- Where it sits: glued into a groove in the underside of a hinged steel lid. The groove is 16 mm long, 6.2 mm wide and 1.1 mm deep.
- What it does: holds a fibre's jacket, 2 mm in diameter, in a 90° vee below the lid. The fibre runs along the groove's middle.
- With the lid shut, the jacket's top just touches the plane of the lid's underside.
- Only a small magnet, 4 mm across, holds the lid shut. It sits 19 mm from the hinge; the fibre is 9 mm from it.
- The fibre must not slip when its tail is moved, nor be pinched.
- Opened and shut by hand for every joint.
- 60 are needed each year.

The jacket only touches the lid's plane, so the pad must stand proud of its groove to press at all. Foam of 1.5 mm in a 1.1 mm groove stands out by 0.4, and the jacket pushes that back in.

The small magnet limits how hard the pad may resist. Pressed 0.4 into the foam, the jacket touches a strip about 1.6 wide and 16 long, or 26 mm². At some 10 kPa for soft foam that is about 0.3 N. Solid rubber would push back far harder and could lift the lid.

The pad is 16 long, the full length of the groove, so the grip is spread along the fibre. It is 6 wide, which leaves 0.1 at each side for easy fitting.

The rectangle is cut from foam sheet on the laser.

The part in CadQuery (millimetres):

```python
"""Clamp pad."""

import cadquery as cq

PAD = (16, 6, 1.5)

result = cq.Workplane("XY").box(*PAD, centered=(True, True, False))
```
